Seen from behind the car, a tailpipe tip should show a smooth inner wall on which soot doesn't stand out. The inner wall sits in an outer skin of 101.6 mm outside diameter and 1.2 mm thickness, whose front edge lies 142 mm from the datum, the narrow end face of a cone, and is later rolled inward to grip it; at the other end it is welded inside that cone, which widens evenly from 83 mm across at 6.7 mm to 95 mm at 21.2 mm. Gas at up to 600 °C leaves the pipe in a 73.1 mm stream, and 3,000 are needed a year.

A plain length of stock tube does this job: 304, 88.9 mm outside with a 1.2 mm wall, sawn square. Its 86.5 mm bore stays 6.7 mm clear of the gas stream on each side. Outside it, 5.15 mm is left to the skin, enough to roll the skin's edge round in an easy curve.

The cone is 88.9 mm across inside at 13.8 mm from the datum, so the tube's end lands there without any shaping. The other end stops 3 mm short of the skin's front edge, where the rolled lip can close round it and cover the gap. That makes the tube 125.2 mm long.

It is blackened, so that soot doesn't show, and only after the welding, which would burn the colour off.

The model, in OpenSCAD:

```openscad
/*
Tip liner.

z = 0 is the end that is welded in the cone, 13.8 mm from the datum; z runs toward the skin's front edge.
CONE_Y (the datum, the cone's narrow end face) and TIP_FRONT (the skin's front edge) are places on the
muffler's own axis, whose zero lies 36 mm before the datum and which falls toward the tip.
*/

$fn = 192;

SHEET = 1.2;
TIP_D = 101.6;
TIP_FRONT = -178;
CONE_Y = -36;
CONE_L = 32;
CONE_SKIRT = 6;
CONE_LAND_D = 80;
CONE_ANGLE = atan2((TIP_D - CONE_LAND_D) / 2, CONE_L - CONE_SKIRT);
LINER_D = 88.9;
LINER_BACK = 3;
LINER_SEAT = CONE_Y - ((LINER_D - CONE_LAND_D) / 2 + SHEET / cos(CONE_ANGLE)) / tan(CONE_ANGLE);
LINER_L = LINER_SEAT - TIP_FRONT - LINER_BACK;
d = LINER_D;
bore = LINER_D - 2 * SHEET;
length = LINER_L;

linear_extrude(height = length)
    difference() {
        circle(d = d);
        circle(d = bore);
    }
```
